Joins a moving beam's right end to its rail wheels and carries the drive. 500 a year, indoors.

- Datum: beam axis at the upright's inner face; (y back, z up), mm.
- Beam 20x60: M5 threads (0,±14), 4 mm dowels (−5.5,±24.5), cables (0,0).
- Wheel axles, 5 mm: y −137, −43; z −224.1, and −259.9 on eccentrics (7.1 collar, 0.8 throw).
- 10 mm shaft (−1,−121), bearing 19x5.
- Pinion cartridge (−87,−218.5): 24 spigot, three M4 on 34 at 30/150/270°.
- Idler screw M4 (−54.6,−205.8).
- Motor stand: M4 (−60.8,−94.7), (−60.8,−47.5), (−13.7,−47.5), sliding 3 mm at 126°; shaft tip enters 2 mm at (−37.2,−71.1).
- Switch M5x0.5 (−142,−204.4).
- Circuit board, M3: (−89,−34), (−89,22), (−12,22), (5,−34).
- Cover screws, 2.9: (−99,20), (−99,−89), (−65,−194), (14,−154), (14,−90), (14,20).
- Rail 2 mm inboard; table at −288.
- Load 13 N sideways at the beam; sway under 0.3 mm.

Everything mounts on two parallel faces, so a flat plate does the job. Sideways sway sets its thickness. With 124 mm of width and 194 mm between beam and upper wheels, 6 mm of 6061-T6 gives 13 × 194³ ÷ (3 × 69,000 × 2,232) = 0.2 mm. At 5 mm it would be 0.36 mm, over the limit.

The outline is laser-cut, with the cable hole and the motor's three slots. The foot steps 48 mm forward to reach the front wheels and the switch.

Only fits and screw holes are machined. The shaft bearing's seat and the 24 mm cartridge seat are bored in one set-up, because their distance sets a belt's length. The bearing's seat stops 5 mm deep and leaves a 1 mm lip round a 14 mm hole, so the bearing cannot pass through.

The upper beam dowel takes a reamed hole. The lower one takes an upright slot, which stops rotation without asking for an exact pitch. The eccentrics' holes sit 0.8 mm behind their axles.

CAD program (FreeCAD, mm):

```python
"""Right upright."""

import math
import FreeCAD as App
import Part
from FreeCAD import Vector

X = Vector(1, 0, 0)
Z = Vector(0, 0, 1)
SIDES = (1, -1)
CLEARANCE = {4: 4.5, 5: 5.5}
LEAD_IN = 0.3  # chamfer at seats and dowel holes
GRIP = 0.012
SLOT_ROOM, DOWEL_SLOT_L = 0.04, 5  # across and along the slot that takes the second of two dowels
BALL_BEARINGS = {"6800": (10, 12.9, 19, 5)}  # bore, inner ring, outside, width
NEMA23_PITCH = 47.14
BELT_PITCH = 2
BELT_BACK = 0.376
IDLER_D = 12
WHEEL_D = 24
WHEEL_TREAD = 5.8
GROOVE_W = 9
WHEEL_RIDE = WHEEL_D / 2 - (GROOVE_W - WHEEL_TREAD) / 2  # from the track's face to the axle
ECCENTRIC_D = 7.1
ECCENTRIC_THROW = 0.8
FOOT_H = 10
RAIL_H = 80
TOP_FLANGE = 2
RIB_Z = 36
RIB_H = 15
MODULE = 1
RACK_BACK = 9
RACK_SCREW_Z = 5.1
RACK_GAP = 0.5  # over a rack, to set its mesh
RACK_Z = RAIL_H - TOP_FLANGE - RACK_GAP - RACK_BACK
BEAM_Z = 288
BEAM_PORT_Z = 14
BEAM_DOWELS = [(-5.5, way * 24.5) for way in SIDES]  # clock each upright on the beam
UPRIGHT_T, CABLE_HOLE = 6, 16
UPRIGHT_FRONT, UPRIGHT_BACK = -104, 20
UPRIGHT = [(UPRIGHT_BACK, 30, 8), (UPRIGHT_FRONT, 30, 8), (UPRIGHT_FRONT, -159, 20), (-152, -191, 20),
           (-152, -269, 8), (-28, -269, 8), (-28, -229, 20), (UPRIGHT_BACK, -193, 20)]  # y, z, radius
TRACK_Z = FOOT_H + RIB_Z - BEAM_Z
GANTRY_WHEELS_Y = (-137, -43)
GANTRY_WHEELS_Z = (TRACK_Z + RIB_H / 2 + WHEEL_RIDE, TRACK_Z - RIB_H / 2 - WHEEL_RIDE)
CROSS_SHAFT = (-1, -121)
SHAFT_HOLE = 14
PINION_TEETH = 18
PINION = (-87, FOOT_H + RACK_Z - PINION_TEETH * MODULE / 2 - BEAM_Z)
HOUSING_D = 24
HOUSING_PCD = 34
HOUSING_SCREWS = (30, 150, 270)  # degrees
SIDE_PULLEY = 30
IDLER_AT = 45
IDLER_ARM = 14
MOTOR_PULLEY, SHAFT_PULLEY, MOTOR_BELT = 20, 40, 92  # teeth
MOTOR_LEAN = 36  # degrees from the vertical, from the cross shaft to the motor
MOUNT_SLOT = 3
MOUNT_CORNERS = ((-1, -1), (-1, 1), (1, 1))
HOME_SENSOR = (-142, FOOT_H + RACK_Z + RACK_SCREW_Z - BEAM_Z)
COVER_SCREWS = [(-99, 20), (-99, -89), (-65, -194), (14, -154), (14, -90), (14, 20)]  # the lowest boss stands inside the side belt's loop
BOARD_SCREWS = [(-89, -34), (-89, 22), (-12, 22), (5, -34)]
DOWEL_D = 4


def polar(r, degrees):
    return r * math.cos(math.radians(degrees)), r * math.sin(math.radians(degrees))


def plate(edges):
    """The upright's thickness of a closed profile in the YZ plane."""
    return Part.Face(Part.Wire(edges)).extrude(X * UPRIGHT_T)


def outline(corners):
    """The edges through corners (y, z, radius)."""
    points = [Vector(0, y, z) for y, z, _ in corners]
    arcs = []
    for i, (_, _, radius) in enumerate(corners):
        corner = points[i]
        before = (points[i - 1] - corner).normalize()
        after = (points[(i + 1) % len(points)] - corner).normalize()
        half = before.getAngle(after) / 2
        inward = (before + after).normalize()
        reach = radius / math.tan(half)
        arcs.append((corner + before * reach,
                     corner + inward * (radius / math.sin(half) - radius),
                     corner + after * reach))
    edges = []
    for i, arc in enumerate(arcs):
        edges.append(Part.Arc(*arc).toShape())
        edges.append(Part.LineSegment(arc[2], arcs[(i + 1) % len(arcs)][0]).toShape())
    return edges


def slot(spot, length, d, degrees):
    """The edges of a slot, with its length between the centres of its ends."""
    along = Vector(0, *polar(1, degrees))
    across = Vector(0, *polar(d / 2, degrees + 90))
    a = Vector(0, *spot) + along * (length / 2)
    b = Vector(0, *spot) - along * (length / 2)
    return [
        Part.Arc(a - across, a + along * (d / 2), a + across).toShape(),
        Part.LineSegment(a + across, b + across).toShape(),
        Part.Arc(b + across, b - along * (d / 2), b - across).toShape(),
        Part.LineSegment(b - across, a - across).toShape(),
    ]


def drilled(spot, d):
    return Part.makeCylinder(d / 2, UPRIGHT_T, Vector(0, *spot), X)


def bored(spot, d, depth):
    """H7 seat with a lead-in; a blind one has a flat shoulder."""
    seat = Part.makeCylinder(d / 2, depth, Vector(UPRIGHT_T - depth, *spot), X)
    lead = Part.makeCone(d / 2, d / 2 + LEAD_IN, LEAD_IN, Vector(UPRIGHT_T - LEAD_IN, *spot), X)
    return seat.fuse(lead)


def pitch_radius(teeth):
    return teeth * BELT_PITCH / (2 * math.pi)


def belt_centres(belt, first, second):
    """Distance between two pulleys that a belt of so many teeth fits."""
    r1, r2, centres = pitch_radius(first), pitch_radius(second), belt * BELT_PITCH / 3
    for _ in range(8):
        a = math.asin((r1 - r2) / centres)
        centres = (belt * BELT_PITCH - math.pi * (r1 + r2) - 2 * a * (r1 - r2)) / (2 * math.cos(a))
    return centres


GANTRY_MOTOR = tuple(a + b for a, b in zip(CROSS_SHAFT, polar(belt_centres(MOTOR_BELT, MOTOR_PULLEY, SHAFT_PULLEY), 90 + MOTOR_LEAN)))
HOUSING_SPOTS = [tuple(a + b for a, b in zip(PINION, polar(HOUSING_PCD / 2, turn))) for turn in HOUSING_SCREWS]
MOUNT_SPOTS = [(GANTRY_MOTOR[0] + u * NEMA23_PITCH / 2, GANTRY_MOTOR[1] + v * NEMA23_PITCH / 2) for u, v in MOUNT_CORNERS]
BELT_RUN = (Vector(*CROSS_SHAFT, 0) - Vector(*PINION, 0)).normalize()
pivot = Vector(*PINION, 0) + BELT_RUN * (IDLER_AT - IDLER_ARM) + BELT_RUN.cross(Z) * (pitch_radius(SIDE_PULLEY) + BELT_BACK + IDLER_D / 2)
IDLER_PIVOT = (pivot.x, pivot.y)

# Openings that need no fit
cutouts = [
    drilled((0, 0), CABLE_HOLE),
    drilled(CROSS_SHAFT, SHAFT_HOLE),
    drilled(GANTRY_MOTOR, 10),
    # the motor slides to tighten its belt
    *(plate(slot(spot, MOUNT_SLOT, CLEARANCE[4], 90 + MOTOR_LEAN)) for spot in MOUNT_SPOTS),
]

holes = [
    bored(CROSS_SHAFT, BALL_BEARINGS["6800"][2] - GRIP, BALL_BEARINGS["6800"][3]),
    bored(PINION, HOUSING_D, UPRIGHT_T),
    *(drilled(spot, 4) for spot in (*HOUSING_SPOTS, IDLER_PIVOT)),  # M4
    *(drilled((0, way * BEAM_PORT_Z), CLEARANCE[5]) for way in SIDES),
    bored(BEAM_DOWELS[0], DOWEL_D, UPRIGHT_T),
    *(drilled((y, GANTRY_WHEELS_Z[0]), 5.1) for y in GANTRY_WHEELS_Y),
    *(drilled((y + ECCENTRIC_THROW, GANTRY_WHEELS_Z[1]), ECCENTRIC_D + 0.1) for y in GANTRY_WHEELS_Y),
    *(drilled(spot, 3.2) for spot in COVER_SCREWS),
    drilled(HOME_SENSOR, 5),  # M5 x 0.5
    *(drilled(spot, 3) for spot in BOARD_SCREWS),  # M3
]

# the upper dowel places it on the beam; the lower one only clocks it
y, z = BEAM_DOWELS[1]
half_w, half_l = (DOWEL_D + SLOT_ROOM) / 2, DOWEL_SLOT_L / 2
UPRIGHT_SLOT = [(y + u * half_w, z + v * half_l, DOWEL_D / 2) for u, v in ((-1, -1), (1, -1), (1, 1), (-1, 1))]

upright = plate(outline(UPRIGHT)).cut(cutouts)
upright = upright.cut(holes)
upright = upright.cut(plate(outline(UPRIGHT_SLOT)))

result = upright
Part.show(result)
```
